Under a robot's tool flange a gripper hangs on a 20 mm round post, and this part clamps the post to the flange. From its flat top face, z = 0, four M5 screws on a 31.5 mm circle go up through a 7 mm thick disc into the flange, while the disc's 20 mm pilot on the axis, 3 mm long, and a 5 mm pin 15.75 mm off it, 5.5 mm long, reach down into it. The post has a 6 mm cross hole at z = −9 mm for a pin 40 mm long, tapped at its outer end for a puller, and an M6 cross thread at z = −18 mm for a bolt with an 18 mm washer; it must bear 19 N m of twist and up to 17 N m of bending, and must come back to the same place after a change of gripper. The shop needs 1,500 a year.

To repeat its place, the post needs a close bore and a fitted pin, not friction alone. I mill a block of 6061, 48 mm square and 26 mm high, with a 20 mm H7 bore right through, which takes the pilot above and the post below. Square sides give the washer a flat seat and a vice good hold.

The cross pin sets height and angle. Its hole is blind, so the pin can't pass through, and at least 6 mm of it sits in metal beyond the post. There, 19 N m over 20 mm is 950 N, or 26 MPa on the hole.

The M6 bolt draws the post against the bore and takes up the play. Its washer reaches over half of the pin's hole, 9 mm above, and shuts the pin in.

The M5 holes keep 3 mm of wall to the bore. The clocking pin's hole is 6 mm deep and blind, so that pin is captive too.

CAD program (build123d, mm):

```python
"""Tool block."""

import math
from collections import namedtuple
from build123d import *

def tan(angle):
    return math.tan(math.radians(angle))


def polar(r, angle, about=(0, 0)):
    return about[0] + r * math.cos(math.radians(angle)), about[1] + r * math.sin(math.radians(angle))


def ring(d, count, first=0, about=(0, 0)):
    return [polar(d / 2, first + 360 * k / count, about) for k in range(count)]


def oblong(x0, x1, y0, y1, r):
    """The corner circles of a rounded rectangle."""
    return [(x0 + r, y0 + r, r), (x1 - r, y0 + r, r), (x1 - r, y1 - r, r), (x0 + r, y1 - r, r)]


LEAD_IN = 0.5
PITCH = {3: 0.5, 4: 0.7, 5: 0.8, 6: 1, 8: 1.25, 10: 1, 12: 1, 25: 1.5}  # from M10, the fine threads of unions, sockets and plugs
CLEAR = {3: 3.4, 4: 4.5, 5: 5.5, 6: 6.6, 8: 9, 10: 11}
NEAR = Plane.XY
FRONT = Plane((0, 0, 0), (1, 0, 0), (0, 1, 0))
Bolts = namedtuple("Bolts", "m at")
FLANGE_BOLTS = Bolts(5, ring(31.5, 4, 45))
FLANGE_PIN = (15.75, 0)
TOOL_DISC, BLOCK, POST_D = (60, 7), (48, 48, 26), 20
CROSS_PIN, POST_PIN, POST_BOLT = (6, 40), 16, 25  # a fitted pin clocks and carries the post; a bolt draws it tight, and its washer shuts the pin in


def tangents(circles):
    """For circles (x, y, r) listed anticlockwise: each circle, the next, the way their tangent faces and the arc before it."""
    circles = [(Vector(x, y), r) for x, y, r in circles]
    pairs = list(zip(circles, circles[1:] + circles[:1]))
    turns = [math.degrees(math.atan2((b - a).Y, (b - a).X) - math.acos((ra - rb) / (b - a).length)) for (a, ra), (b, rb) in pairs]
    return [(*this, *following, turns[k], (turns[k] - turns[k - 1]) % 360) for k, (this, following) in enumerate(pairs)]


def hull(circles, grow=0):
    """The face that a band round the circles encloses."""
    edges = []
    for a, ra, b, rb, turn, sweep in tangents(circles):
        edges.append(Edge.make_three_point_arc(*(a + polar(ra + grow, turn - sweep * f) for f in (1, 0.5, 0))))
        edges.append(Edge.make_line(a + polar(ra + grow, turn), b + polar(rb + grow, turn)))
    return Face(Wire(edges))


def stepped(circles, levels):
    """The solid through a hull's levels (z, grow): planes and cones."""
    faces = [Pos(0, 0, z) * hull(circles, grow) for z, grow in (levels[0], levels[-1])]
    for a, ra, b, rb, turn, sweep in tangents(circles):
        for band in zip(levels, levels[1:]):
            start, end, across = ([c + polar(r + grow, t) + Vector(0, 0, z) for z, grow in band] for c, r, t in ((a, ra, turn - sweep), (a, ra, turn), (b, rb, turn)))
            faces += [Face.revolve(Edge.make_line(*start), sweep, Axis(a, (0, 0, 1))), polygon(end + across[::-1])]
    return Solid(Shell(faces))


def prism(circles, z0, z1, side=NEAR, grow=0, taper=0, mode=Mode.ADD):
    """Extrudes a hull from z0 to z1 on a side."""
    add(side * stepped(circles, [(z0, grow), (z1, grow - abs(z1 - z0) * tan(taper))]), mode=mode)


def polygon(points):
    return Face(Wire.make_polygon([Vector(*p) for p in points]))


def spun(profile):
    """The solid that a profile of (radius, z) sweeps about Z."""
    return Solid.revolve(polygon([(r, 0, z) for r, z in profile]), 360, Axis.Z)


CENTRE = ((0, 0),)
Flat = namedtuple("Flat", "what floor x0 x1 y0 y1")
Fit = namedtuple("Fit", "what d top floor cored at", defaults=(0, CENTRE))  # H7, with a lead-in
Pocket = namedtuple("Pocket", "what top floor circles")
Outline = namedtuple("Outline", "what top floor circles")  # all outside it is cut away
Backface = namedtuple("Backface", "what d top bore")  # the hidden face round a bore
Holes = namedtuple("Holes", "what d top floor at")
Reamed = namedtuple("Reamed", "what d top floor at")
Taps = namedtuple("Taps", "what m top floor at through", defaults=(False,))


def tap_drill(taps):
    """The core drill, and where its full diameter ends."""
    return round(taps.m - PITCH[taps.m] + 0.01, 1), taps.floor - 2.5 * PITCH[taps.m]


def removed(cut):
    """The solids that a feature takes away."""
    if isinstance(cut, Flat):
        return [Solid.make_box(cut.x1 - cut.x0, cut.y1 - cut.y0, 12, Plane((cut.x0, cut.y0, cut.floor)))]
    if isinstance(cut, Pocket):
        return [stepped(cut.circles, [(cut.floor, 0), (cut.top + 1, 0)])]
    if isinstance(cut, Outline):
        return [stepped(cut.circles, [(cut.floor, 20), (cut.top + 1, 20)]) - stepped(cut.circles, [(cut.floor, 0), (cut.top + 1, 0)])]
    if isinstance(cut, Backface):
        return [Solid.make_cylinder(cut.d / 2, 5, Plane((0, 0, cut.top - 5)))]
    r = (cut.m if isinstance(cut, Taps) else cut.d) / 2
    wall = [(0, cut.floor), (r, cut.floor), (r, cut.top + 1)]
    if isinstance(cut, Fit):
        wall[2:] = [(r, cut.top - LEAD_IN), (r + LEAD_IN + 0.2, cut.top + 0.2)]
    if isinstance(cut, Taps) and not cut.through:
        core, end = tap_drill(cut)
        wall[:1] = [(0, end - core / 2 * tan(20)), (core / 2, end), (core / 2, cut.floor)]
    tool = spun([*wall, (0, wall[-1][1])])
    return [Pos(*p) * tool for p in cut.at]


def machine(sides):
    """Cuts the features of each side from the part being built."""
    for side, cuts in sides:
        for holes in (False, True):
            if tools := [side * s for c in cuts if isinstance(c, (Holes, Reamed, Taps)) == holes for s in removed(c)]:
                add(tools, mode=Mode.SUBTRACT)


TOP = NEAR


def bolt_holes(bolts, top, floor):
    return Holes("bolt holes", CLEAR[bolts.m], top, floor - 0.5, bolts.at)


Milling = namedtuple("Milling", "outline thick cuts")


def centred(size, r):
    return oblong(-size[0] / 2, size[0] / 2, -size[1] / 2, size[1] / 2, r)


TOOL_BLOCK = Milling(centred(BLOCK, 1), BLOCK[2],
                     [(TOP, [Fit("post bore", POST_D, 0, -BLOCK[2] - 1), bolt_holes(FLANGE_BOLTS, 0, -BLOCK[2]), Reamed("tool pin", 5, 0, -6, [FLANGE_PIN])]),
                      (FRONT, [Holes("cross bolt", CLEAR[6], BLOCK[1] / 2, 7, [(0, POST_BOLT - TOOL_DISC[1])]),
                               Reamed("cross pin", CROSS_PIN[0], BLOCK[1] / 2, BLOCK[1] / 2 - CROSS_PIN[1] - 0.3, [(0, POST_PIN - TOOL_DISC[1])])])])
plan = TOOL_BLOCK

with BuildPart() as piece:
    prism(plan.outline, -plan.thick, 0)
    machine(plan.cuts)

result = piece.part
```
